We need the part that carries a 440 g robot car's drive, castor and battery. Take the point midway between the driven wheels as datum, x forward, y left.

- Two gearmotors, 12 mm wide along x and centred on x = 0, are clamped against the underside by M2.5 screws at (±10.5, ±33.1). Each screw pulls up to 200 N.
- The castor's top plate, 32 × 41 mm, is centred at x = 70 underneath. Its M3 holes are 22 × 35 mm apart. It carries at most 2.2 N and trails 12 mm either way.
- M3 spacers stand at (35, ±28).
- A battery box, 110 × 44 mm, is stuck on top with foam pads 3 mm thick, centred at x = 29. Its leads drop through holes of 3.5 mm at (-17, ±13.5) and must stay free.
- A 2.5 mm cable tie at x = -9 holds four 1.2 mm leads underneath.
- The tyres' inner faces are at y = ±58.5.

Indoor use; 3,000 a year.

The gearmotors and castor bolt to one flat underside, and on top the box's 3 mm pads clear the castor bolts' heads and washers, 2.5 mm high, so a flat plate is enough. Laser-cut acrylic needs no mould at 3,000 a year.

The gearmotor screws decide the thickness. Each pulls 4.5 mm outside the gearbox's edge, giving up to 200 × 4.5 = 900 N mm. Over a strip about 14 mm wide, a 5 mm plate sees 15 MPa. A 3 mm plate would see 43 MPa, too much for acrylic under lasting load.

The plate is 88 × 80 mm with R4 corners. Its rear edge at x = -15 lies just ahead of the battery leads' holes. Its front edge at x = 73 takes only the castor's two rear bolts. When the castor leads, its 2.2 N acts 9 mm beyond that edge, and the bolts, 14 mm behind it, share only 1.4 N.

M3 screws and the tie get 3.6 mm holes. The four M2.5 holes are drilled to 2.9 mm, 6.9 mm from the side edges.

The model, in CadQuery:

```python
"""Lower deck. z = 0 is its underside, 5 mm above the driven wheels' axis."""

import cadquery as cq

SIDES = (-1, 1)  # right, left
GEARBOX_Y = 41.5
BRACKET_FRONT = -4.3
EAR_X = 10.5
EAR_W = 8.2
EAR_Z = BRACKET_FRONT - EAR_W / 2
BRACKET_SPOTS = [(end * EAR_X, side * (GEARBOX_Y + EAR_Z)) for side in SIDES for end in (1, -1)]
DECK_L, DECK_W, DECK_T, DECK_R = 88, 80, 5, 4
DECK_REAR = -15
DECK_HOLE, SMALL_HOLE = 3.6, 2.9
SPACERS = [(35, side * 28) for side in SIDES]
TIE_X = -9
TIE_PITCH = 11
CASTOR_X = 70
CASTOR_HOLES = (22, 35)
CASTOR_SCREWS = [(CASTOR_X - CASTOR_HOLES[0] / 2, side * CASTOR_HOLES[1] / 2) for side in SIDES]


deck = (
    cq.Workplane("XY", origin=(DECK_REAR, 0, 0))
    .box(DECK_L, DECK_W, DECK_T, centered=(False, True, False))
    .edges("|Z")
    .fillet(DECK_R)
    .faces(">Z")
    .workplane(origin=(0, 0, 0))
    .pushPoints([*SPACERS, *CASTOR_SCREWS, *[(TIE_X, side * TIE_PITCH / 2) for side in SIDES]])
    .hole(DECK_HOLE)
    .faces(">Z")
    .workplane(origin=(0, 0, 0))
    .pushPoints(BRACKET_SPOTS)
    .hole(SMALL_HOLE)
)

result = deck
```
